A soft silicone supply hose, 6 mm outside and 3.1 mm bore, runs level across the front wall of a dispenser and must be kept there without being pinched shut. The user presses it in and pulls it out by hand. Measured from the point on the wall at the hose's height, two M3 threads lie 24 mm above and 24 mm below, behind a 2 mm cover sheet; M3 x 16 screws are used. Another holder starts 40 mm above that point. The load is a light tug on the hose. The wall is wiped daily with disinfectant. One goes on each machine, so 40 a year.

The hose should snap in and stay by its own softness, with no clip to lose. A slot of 5.5 mm squeezes the 6 mm hose by 0.5 mm, far less than its 3.1 mm bore, so the flow stays open. The slot is 6 mm deep and takes in nearly the whole hose.

The body is a 10 x 10 x 62 mm bar, just long enough to reach both threads and end 31 mm from the middle, short of the next holder. Behind the slot 4 mm of metal remain.

I mill it from 303 stainless. It needs no coating, so daily wiping and a hose pushed in and out have nothing to wear off. A mould isn't worth while for 40 pieces.

The screw heads are sunk 3.5 mm. From there a 16 mm screw passes the cover sheet and still has 7.5 mm of thread behind it.

CAD program (OpenSCAD, mm):

```openscad
// Tube guide. x runs out from the wall, and z up from the bench: the hose's middle lies at z = 337.

$fn = 96;

CLEAR = 3.4;
HEAD_ROOM = 6.5;
GUIDE_Z = [306, 368];
GUIDE_SCREWS = [313, 361];
TUBE_D = 6;
eps = 0.01;

module rectangle(x0, x1, y0, y1, r) {
    offset(r) offset(delta = -r)
        translate([x0, y0]) square([x1 - x0, y1 - y0]);
}

module block(x0, x1, y0, y1, z0, z1) {
    translate([x0, y0, z0]) cube([x1 - x0, y1 - y0, z1 - z0]);
}

// Runs along -z from the origin, which lies on the face under the screw's head.
module counterbore(through, depth) {
    translate([0, 0, -through - eps]) cylinder(d = CLEAR, h = through + 2 * eps);
    translate([0, 0, -depth]) cylinder(d = HEAD_ROOM, h = depth + eps);
}

z0 = GUIDE_Z[0];
z1 = GUIDE_Z[1];

difference() {
    rotate([90, 0, 90]) linear_extrude(10) rectangle(-5, 5, z0, z1, 3);
    block(4, 10 + eps, -5 - eps, 5 + eps, (z0 + z1 - TUBE_D) / 2 + 0.25, (z0 + z1 + TUBE_D) / 2 - 0.25);
    for (z = GUIDE_SCREWS)
        translate([10, 0, z]) rotate([0, 90, 0]) counterbore(10, 3.5);
}
```
